Each pole of a braking resistor needs a conductor that joins its lead to the resistance wire. One pole's wire ends near the leads, the other's at the far end; one shape must serve both.

Dimensions are from the centre of the core:
- The core is two insulating cards, 174 mm long, with this piece between them. Rivets of 2.5 mm pass at ±82 mm along, 7 mm off the centreline. The opposite pole lies 7 mm to the other side.
- Resistance wire: 0.4 mm nichrome, joined over 4 mm, from 89 to 93 mm at either end.
- Lead: axis 11 mm off the centreline, 1.3 mm² of copper, 2 mm over insulation. A 60 N pull must not reach the wire.
- Potting space ends at +103.5 mm (lead end) and -98.5 mm.
- 1.7 A rms, 10.8 A peak, about 250 °C.
- 40,000 a year.

Soft solder would melt at about 250 °C, so the conductor is bare 430 stainless strip that can be welded. A rail 6 x 0.4 mm and 190 mm long reaches past both ends of the cards, so the wire can be welded at either end. Its resistance is about 0.6 x 0.19 / 2.4 = 0.05 ohm.

With its centreline 7 mm off the core's, the rail stays 8 mm from its opposite. Rivet holes of 2.7 mm leave 1.3 mm² of steel, enough for 1.7 A rms.

Two barrels curl up beside the rail on the lead's axis. The first, 4 mm long with a 1.2 mm bore as crimped, squeezes the strands; the second, 3 mm long with a 1.8 mm bore, grips the insulation. A pull goes through them into the riveted rail. At 40,000 a year a progressive die blanks the strip and curls the barrels open, ready for crimping.

The part in CadQuery (millimetres):

```python
"""Terminal. As crimped on its lead; before that, the bores of its barrels stand further open."""

from math import degrees, radians
import cadquery as cq

LEAD_PITCH = 22
CARD_L = 174
RIVET_HOLE, RIVET_SPAN = 2.7, 164
STRIP_T, RAIL_W, RAIL_Z, TERMINAL_R = 0.4, 6, 7, 0.3
TAB_L = 6
WRAP = 300
BEND_K = 0.43
CRIMP_Y, CRIMP_L, CRIMP_BORE = 90.5, 4, 1.2  # barrel round the lead's strands
GRIP_Y, GRIP_L, GRIP_BORE = 95.5, 3, 1.8  # barrel round its insulation
BARRELS = (CRIMP_Y, CRIMP_L, CRIMP_BORE), (GRIP_Y, GRIP_L, GRIP_BORE)


def wing_length(bore):
    return radians(WRAP) * (bore / 2 + BEND_K * STRIP_T)


def terminal_strip():
    """The rail, with the roots of the two barrels, which reach to the lead's axis."""
    strip = cq.Workplane("XY", origin=(RAIL_Z, -CARD_L / 2 - TAB_L, 0)).box(
        RAIL_W, TAB_L + CARD_L / 2 + GRIP_Y + GRIP_L / 2, STRIP_T, centered=(True, False, False)
    )
    for y, length, _ in BARRELS:
        root = cq.Workplane("XY", origin=(RAIL_Z, y, 0)).box(
            LEAD_PITCH / 2 - RAIL_Z, length, STRIP_T, centered=(False, True, False)
        )
        strip = strip.union(root)
    strip = (
        strip.edges("|Z")
        .filter(lambda e: e.Center().x < RAIL_Z + RAIL_W / 2 + 0.01)
        .fillet(TERMINAL_R)
    )
    rivet_holes = (
        cq.Workplane("XY", origin=(RAIL_Z, 0, 0))
        .rarray(1, RIVET_SPAN, 1, 2)
        .circle(RIVET_HOLE / 2)
        .extrude(STRIP_T)
    )
    return strip.cut(rivet_holes)


opened = 0

terminal = terminal_strip()
for y, length, bore in BARRELS:
    radius = (bore + opened) / 2
    wing = (
        cq.Workplane("YZ", origin=(LEAD_PITCH / 2, 0, 0))
        .moveTo(y, STRIP_T / 2)
        .rect(length, STRIP_T)
        .revolve(
            degrees(wing_length(bore) / (radius + BEND_K * STRIP_T)),
            (0, STRIP_T + radius, 0),
            (-1, STRIP_T + radius, 0),
        )
    )
    terminal = terminal.union(wing)

result = terminal
```
